- Guard round a bolted port joint on a laboratory vacuum chamber. It keeps hands off electrical pins on two ports, and on a third from the place where a sliding barrel closes on its flange.
- Datum: the port's sealing face; plus is outward.
- The joint is two steel flanges, 70 mm across, from -12.7 to +13. They may not be drilled, and their screws stay tight while the guard is fitted.
- The pins end at +41.3. A cover plate of 69 across lies at +33 to +37. The barrel is 47 across, and slides along the axis on a 25.4 tube. Its inner end moves from +13, on the flange, to +88.
- The outer end stays open for plugs, screws and barrel.
- A 38.1 tube passes close behind. Its axis crosses this one at 15°, 255 behind the datum.
- Only knocks and handling load it. It stays on while the chamber bakes at up to 200 °C.
- 75 a year.

With no holes allowed in the flanges, the guard grips them from outside. It is a tube with three rows of two M4 threads. Each row has one screw at the middle of each flange, at -6.35 and +6.65, so no screw presses on the gap between them. Two rows can be set on the bench, and the third clamps.

The bore is 70.6 mm, which slides over the 70 mm flanges and the 69 mm cover plate. It leaves 11.8 round the barrel.

The outside is 79. That gives a 4.2 wall, six turns of M4 thread. At the inner end it leaves 238 x sin 15° - 39.5 x cos 15° - 19 = 4.4 mm to the tube that passes behind. The heads of the M4 x 10 screws stand 9.5 out of the guard, and would run 2.8 into that tube if a row faced it. The guard is turned so that the nearest row points 15° aside, which clears the tube by 1.1.

On the two ports with pins the guard runs from -17 to +43. It covers both flanges and ends 1.7 beyond the pins' tips.

On the barrel's port that is too short. With the barrel drawn out, its end stands 45 beyond such a guard, and a finger fits into the 22.6 between bore and tube and reaches the flange, where the barrel can pinch it. So that port, with 25 of the 75 a year, has a longer guard, out to +98, with a ring 4 thick and bored 54 in its outer end. The barrel's end stops at +88, so it never leaves that ring in use, and for the bake the barrel slides off through it. It has 3.5 of play all round, since the guard's 0.3 a side on the flanges can tilt it by 0.3 + 85 x 0.6 / 25.7 = 2.3 out there. The gap is then 5.8 at its widest, too narrow for a finger to pass. The program builds this longer guard, or the short one with BARREL_PORT set to False.

Handling loads are small, so 6061 aluminium serves. At 200 °C it outgrows the steel by 36.5 x 180 x 0.0000063 = 0.04 mm a side, which eases the screws. The third row is set with 1 N m a screw, which springs the wall out by about 0.08 at all three rows, or 0.07 on the longer guard, which its ring stiffens, so some grip is left. Only that row is tightened again after a bake, since no key gets in between the tube behind and the row beside it. It is turned from tube, thick-walled for the guard with the ring, and the threads are tapped in a jig.

The part in FreeCAD (millimetres):

```python
"""Guard."""

import FreeCAD as App
import Part
from FreeCAD import Vector

CF40_THICK = 12.7
KNIFE_DEEP = 0.65
GASKET_T = 2
BITE = 0.2
GAP = GASKET_T - 2 * (KNIFE_DEEP + BITE)  # between the faces of a tightened joint
EDGE = 0.5
CAP_M4 = (4, 7, 4, 3)
GUARD_SCREW_L = 10
GUARD_D, GUARD_BORE, GUARD_L, GUARD_Z = 79, 70.6, 60, -17
BARREL_PORT = True  # False builds the short guard for the two ports with pins
BARREL_GUARD_L, RING_T, RING_BORE = 115, 4, 54  # the ring keeps fingers out round the drawn-out barrel
GUARD_ROWS = 3
GUARD_SCREW_Z = (-CF40_THICK / 2, GAP + CF40_THICK / 2)  # one screw of a row on each flange


def spin(angle):
    return App.Placement(Vector(0, 0, 0), App.Rotation(Vector(0, 0, 1), angle))


def radial(angle, r, z=0):
    """A place at radius r whose z points away from the axis."""
    return spin(angle) * App.Placement(Vector(r, 0, z), App.Rotation(Vector(0, 1, 0), 90))


def guard_screw_places(r):
    return [radial(k * 360 / GUARD_ROWS, r, z) for k in range(GUARD_ROWS) for z in GUARD_SCREW_Z]


length, ring_t = (BARREL_GUARD_L, RING_T) if BARREL_PORT else (GUARD_L, 0)
base = Vector(0, 0, GUARD_Z)
part = Part.makeCylinder(GUARD_D / 2, length, base).cut(Part.makeCylinder(GUARD_BORE / 2, length - ring_t, base))
if BARREL_PORT:
    part = part.cut(Part.makeCylinder(RING_BORE / 2, length, base))

# only the edges at the guard's two ends, not those under the ring
ends = [e for e in part.Edges if isinstance(e.Curve, Part.Circle) and abs(e.Curve.Center.z - GUARD_Z - length / 2) > length / 2 - EDGE]
part = part.makeChamfer(EDGE, ends)

# the screw holes start 1 mm outside the guard
hole = Part.makeCylinder(CAP_M4[0] / 2, GUARD_SCREW_L + 1, Vector(0, 0, -GUARD_SCREW_L))
part = part.cut([hole.transformed(place.toMatrix()) for place in guard_screw_places(GUARD_D / 2)])

result = part
Part.show(result)
```
